A floor-standing production machine needs a name badge on the front of its operator console.

- The console face is flat powder-coated steel, 327 mm wide and 217 mm from fold to fold. It leans 26° from the vertical and looks slightly downwards.
- The badge sits just under the upper fold, in the middle of the width. It must lie wholly on the flat.
- It must have room for a line of lettering 70 mm long and 15 mm high. The lettering is ordered separately.
- The panel may not be drilled for it.
- Operators brush past it and wipe it with alcohol, so it should have no corners that catch cloths or sleeves.
- It carries no load but its own weight.
- 400 are needed a year.

The badge is a plain ellipse, 100 mm wide, 38 mm high and 2 mm thick. An ellipse has no corners to catch. At 7.5 mm above and below its middle it is still 92 mm wide, so the 70 x 15 mm line fits with a margin all round.

I choose ABS sheet. The badge weighs about 6 g, and its flat back gives some 30 cm² for adhesive. That is ample on a face that looks downwards, and the panel needs no holes. ABS also stands occasional wiping with alcohol.

CNC routing suits 400 a year: the outline needs no tool of its own, and the sheet's own faces serve as front and back. The burr is scraped off the rim, so that it does not catch a cloth. A laser is not used, as it melts the edge of ABS and the fumes contain hydrogen cyanide.

The model, in build123d:

```python
"""Badge. The origin is the middle of its back; x runs down the console's face, y across it to the operator's right, z out of it."""

from build123d import *

with BuildPart() as p:
    with BuildSketch():
        Ellipse(19, 50)
    extrude(amount=2)

result = p.part
```
